- A hollow beam slides through a window in each side of a machine's housing. This part sits behind the window and keeps fingers from the rollers.
- Datum: the beam's lower front corner, seen from the side; y back, z up. The beam fills y 0 to 40, z 0 to 92.
- Window to cover: y -16 to 52, z -22 to 108.
- Rollers, 30 mm in diameter, run above and below the beam; their rims begin 15 mm inboard of this part's inner face.
- Mounting face: the end of an aluminium upright, y -19 to -7, z -43 to 137. The housing wall is 13.5 mm outboard of it.
- A stop block on the beam's back must pass: 10 mm proud, z 3 to 23.
- No load but a push by hand. Steel dust and spatter.
- 600 a year, two per machine.

A flat plate is enough, because the upright offers a face parallel to the window. I laser it from 2 mm DC01, tumble off the burrs and powder-coat it.

Outside it measures 92 x 150 mm and overlaps the window by at least 7 mm all round, so nothing pushed in square to the wall gets past its edge. The opening leaves 6 mm round the beam: room for a beam that sags and shifts a little, but too narrow for a finger to reach the rollers.

The stop block needs more, so a notch behind the beam clears it by 3 mm at the back, above and below. With the block elsewhere the notch is a 13 mm gap, and that I can't accept. It opens beside the beam's back face, but a finger goes in, and the lower roller's rim begins 15 mm behind the plate, where ISO 13857 asks for 120 mm. The returning block would also catch that finger against the notch's edge.

I can't cure this in the plate alone: without the notch, the 10 mm block would run 4 mm deep into its edge. Before this part is made, the block must be thinned from 10 to 4 mm, with screws 6 mm shorter. The post that it strikes ends 4 mm from the beam and would then miss it, so the post must be 2 mm longer, and the sensors that it trips must sit 6 mm closer to the beam. The block then passes the plain 6 mm opening with 2 mm to spare, and the notch goes. As this changes the brief's block and its neighbours, the lead engineer must decide it, and until all of it is done this part must not be made. The plain opening keeps fingers from the roller, but the block's end can still trap a fingertip on the beam's back against the plate's edge, so each window also needs a crushing hazard sign beside it.

Two M4 screws, 105 mm apart, go into the middle of the upright's 12 mm end. Their holes keep 4.75 mm of metal to the opening. All corners are rounded to 2 mm.

The model, in CadQuery, which still has the notch for the 10 mm block:

```python
"""Beam guard. Behind each window it keeps fingers from the rollers.

It is drawn flat: x here is the brief's y + 378, and y here is the brief's z + 55.
"""

import cadquery as cq

CLEAR = {3: 3.4, 4: 4.5, 5: 5.5, 6: 6.6, 8: 9}
CORNER_R = 2
BASE_T = 12
BEAM_W = 40
BEAM_H = 92
BEAM_Y = 378
BEAM_Z = 55
GUIDE_T = 12
GUIDE_Y = BEAM_Y - 7
GUARD, GUARD_GAP, GUARD_NOTCH, GUARD_SCREWS_Z = (92, 150, 2), 6, (13, 26), (45, 150)  # the notch lets a finger in: once the stop block is thinned it must go, and only then may this part be made
POST_Z = 56
X_DOG_Z = BASE_T + POST_Z - BEAM_Z

notch = cq.Workplane("XY", origin=(BEAM_Y + BEAM_W, BEAM_Z + X_DOG_Z, 0)).box(
    *GUARD_NOTCH, GUARD[2], centered=(False, True, False)
)
screws = (
    cq.Workplane("XY")
    .pushPoints([(GUIDE_Y - GUIDE_T / 2, z) for z in GUARD_SCREWS_Z])
    .circle(CLEAR[4] / 2)
    .extrude(GUARD[2])
)

guard = (
    cq.Workplane("XY", origin=(BEAM_Y + BEAM_W / 2, BEAM_Z + BEAM_H / 2, 0))
    .rect(*GUARD[:2])
    .rect(BEAM_W + 2 * GUARD_GAP, BEAM_H + 2 * GUARD_GAP)
    .extrude(GUARD[2])
    .cut(notch)
    .edges("|Z")
    .fillet(CORNER_R)
    .cut(screws)
)

result = guard
```
